- Purpose: sits under the head of a clamping screw, so that the screw is long enough to stretch and stay tight.
- Screw: M14 × 100 socket head, head 21 mm across, tightened to 80 N m.
- Datum: outer face of a 23 mm steel plate, on which the sleeve stands. The screw's hole in it is 20 mm.
- Behind the plate is a 25 mm aluminium plate with the thread. The screw should engage at least 20 mm of it and not come out at the back.
- The joint holds a loader's beam and sees reversing loads from starts and stops.
- Indoors, oily air.
- 720 needed a year.

Length comes first. A 100 mm screw less 23 mm of plate and 20 to 25 mm of thread leaves 52 to 57 mm, so the sleeve is 55 mm long and the thread engages 22 mm. The stretched length is then 78 mm instead of 23. The head and the engaged thread give with either length, and the screw's plain shank is stiffer than its thread, so the joint yields about twice as much, not three times, and the same settling of the faces costs about half as much clamping force.

At 80 N m the screw pulls about 80 / (0.2 × 0.014) = 29 kN. The outside is 30 mm, so that the end bridges the 20 mm hole with a ring that sees about 83 MPa. The 15 mm bore clears the screw. Under the 21 mm head the pressure is near 200 MPa, which is why it is C45 and not mild steel.

It is turned and drilled from bar, faced on both ends, chamfered 0.5 mm and blackened.

The model, in CadQuery:

```python
"""Clamp sleeve."""

import cadquery as cq

LEAD_IN = 0.5
SLEEVE = (15, 30, 55)


def ring_profile(bore, d, height, edge=0.3):
    a, b = bore / 2, d / 2
    return [(a + edge, 0), (b - edge, 0), (b, edge), (b, height - edge), (b - edge, height), (a + edge, height), (a, height - edge), (a, edge)]


def make_clamp_sleeve():
    return (
        cq.Workplane("XZ")
        .polyline(ring_profile(*SLEEVE, LEAD_IN))
        .close()
        .revolve(360, (0, 0, 0), (0, 1, 0))
    )


result = make_clamp_sleeve()
```
